Three of these links carry a robotic hand on its wrist. Each joins a pivot on the hand's platform to a knee on a driven arm. Both axes pass through the wrist's centre, the datum, at 90° to each other: the pivot along x, the knee along y.

- Each joint has two flanged ball bearings, 6 x 10 x 3, flange 11.2 x 0.6, with a steel distance piece between their inner rings.
- Pivot bearings span x = 14.1 to 22.5; distance piece 2.4 mm.
- Knee bearings span y = 28.7 to 35.9; distance piece 1.2 mm.
- The platform's face is at x = 15.6, with a round recess of 14.6 mm about the pivot. The driven arm's face is at y = 35.6, with a round recess of 14.6 mm about the knee, which clears the bearing's flange.
- Worst tilting moments: 0.79 N m at the pivot, 0.43 N m at the knee, held for long.
- The bearings must not be preloaded by errors in this part's length.
- Thirty a year.

The moments settle this part. If the pivot's 0.79 N m lay wholly in the link's plane, a plain arm 8 wide and 6 thick would see 790 / 48 = 16 MPa. I allow about 12 MPa in solid PLA under a lasting load. So a ridge with a 2.4 mm crest runs round the inside of the elbow and deepens the section to about 10 mm.

It is printed solid and lying, so that both arms run along the layers. The arms flare to eyes of 16.6 mm. At the pivot a 14 mm nose reaches 1.2 mm further, into the platform's recess, and sets the bearings further apart.

Both eyes are reamed right through to 9.95 mm for a press fit. Only the first bearing's flange seats on the plastic. The second stops on the distance piece, and its flange stands over a relief 0.3 mm deep, so an eye that prints slightly long does not load the pair.

CAD program (CadQuery, mm):

```python
"""Upper link. Its platform pivot is the x axis, its knee the y axis."""

import math

import cadquery as cq

LEAD_IN = 0.3
PIVOT_GRIP = 0.05
UPPER_THICK = 6
UPPER_WIDTH = 8
LINK_EYE = 16.6
LINK_FLARE, KNEE_FLARE = 16, 11  # an upper link widens toward its eyes over these lengths
KNEE_RADIUS, PIVOT_RADIUS = 29.3, 15.9  # to the inner faces of an upper link
ELBOW_CHAMFER, ELBOW_TAPER, ELBOW_FILLET = 6, 1.7, 8
KEEL, KEEL_CREST = [(15.9, 10), (12, 14.5), (10.5, 21), (7, 26.5), (6.5, 29.3)], 2.4  # a ridge inside the elbow, which is bent in its own plane
KEEL_SLOPE = 40
PIVOT_BEARING = (6, 10, 3)
FLANGE_RELIEF, FLANGE_RELIEF_DEPTH = 11.6, 0.3  # an eye's second bearing stops on the spacer and its flange stands free, so the print's length does not preload the pair
EYE_NOSE, EYE_NOSE_LENGTH = 14, 1.2  # the eye at the platform is longer, and reaches into it


def eye_bore(face, length):
    """The two bearing seats of an eye, with lead-ins, and the flange relief at its face."""
    r = (PIVOT_BEARING[1] - PIVOT_GRIP) / 2
    relief = FLANGE_RELIEF_DEPTH
    return (
        cq.Workplane(face)
        .polyline([
            (0, 0),
            (FLANGE_RELIEF / 2, 0),
            (FLANGE_RELIEF / 2, -relief),
            (r + LEAD_IN, -relief),
            (r, -relief - LEAD_IN),
            (r, -length + LEAD_IN),
            (r + LEAD_IN, -length),
            (0, -length),
        ])
        .close()
        .revolve(360, (0, 0, 0), (0, 1, 0))
    )


EYES = {"pivot": UPPER_THICK + EYE_NOSE_LENGTH, "knee": UPPER_THICK}  # their lengths
EYE_FACES = {  # y points out of the eye
    "pivot": cq.Plane(origin=(PIVOT_RADIUS + UPPER_THICK, 0, 0), xDir=(0, 0, 1), normal=(0, 1, 0)),
    "knee": cq.Plane(origin=(0, KNEE_RADIUS, 0), xDir=(0, 0, 1), normal=(1, 0, 0)),
}

x0, x1, y0, y1 = PIVOT_RADIUS, PIVOT_RADIUS + UPPER_THICK, KNEE_RADIUS, KNEE_RADIUS + UPPER_THICK
half, eye = UPPER_WIDTH / 2, LINK_EYE / 2 - 0.6
outside = [(x1, LINK_FLARE), (x1 - ELBOW_TAPER, y1 - ELBOW_CHAMFER), (x1 - ELBOW_TAPER - ELBOW_CHAMFER, y1)]

link = (
    cq.Workplane("XY", origin=(0, 0, -half))
    .polyline([(x0, 0), (x1, 0), *outside, (0, y1), (0, y0)])
    .lineTo(x0 - ELBOW_FILLET, y0)
    .tangentArcPoint((x0, y0 - ELBOW_FILLET), relative=False)
    .close()
    .extrude(2 * half)
)

# the keel: a straight crest, with a sloping flank on either side
keel = [(x1, KEEL[0][1]), *outside, (KEEL[-1][0], y1), *KEEL[::-1]]
flank = half - KEEL_CREST / 2
crest = cq.Workplane("XY").polyline(keel).close().extrude(KEEL_CREST / 2, both=True)
upper_flank = (
    cq.Workplane("XY", origin=(0, 0, KEEL_CREST / 2))
    .polyline(keel)
    .close()
    .extrude(flank, taper=KEEL_SLOPE)
)
# the lower flank keeps a sharp valley where the keel bends inward
rim = cq.Wire.makePolygon([(x, y, -KEEL_CREST / 2) for x, y in keel], close=True)
foot = rim.offset2D(-flank * math.tan(math.radians(KEEL_SLOPE)), "intersection")[0]
lower_flank = cq.Workplane(obj=cq.Solid.makeLoft([rim, foot.translate(cq.Vector(0, 0, -flank))]))
link = link.union(crest).union(upper_flank).union(lower_flank)

# flares toward the eyes
pivot_flare = (
    cq.Workplane("YZ", origin=(x0, 0, 0))
    .polyline([(0, -eye), (LINK_FLARE, -half), (LINK_FLARE, half), (0, eye)])
    .close()
    .extrude(UPPER_THICK)
)
knee_flare = (
    cq.Workplane("XZ", origin=(0, y1, 0))
    .polyline([(0, -eye), (KNEE_FLARE, -half), (KNEE_FLARE, half), (0, eye)])
    .close()
    .extrude(UPPER_THICK)
)
link = link.union(pivot_flare).union(knee_flare)

# eyes
nose = cq.Workplane("YZ", origin=(x0 - EYE_NOSE_LENGTH, 0, 0)).circle(EYE_NOSE / 2).extrude(EYE_NOSE_LENGTH)
pivot_eye = cq.Workplane("YZ", origin=(x0, 0, 0)).circle(LINK_EYE / 2).extrude(UPPER_THICK)
knee_eye = cq.Workplane("XZ", origin=(0, y1, 0)).circle(LINK_EYE / 2).extrude(UPPER_THICK)
link = link.union(nose).union(pivot_eye).union(knee_eye)

for joint, face in EYE_FACES.items():
    link = link.cut(eye_bore(face, EYES[joint]))

result = link
```
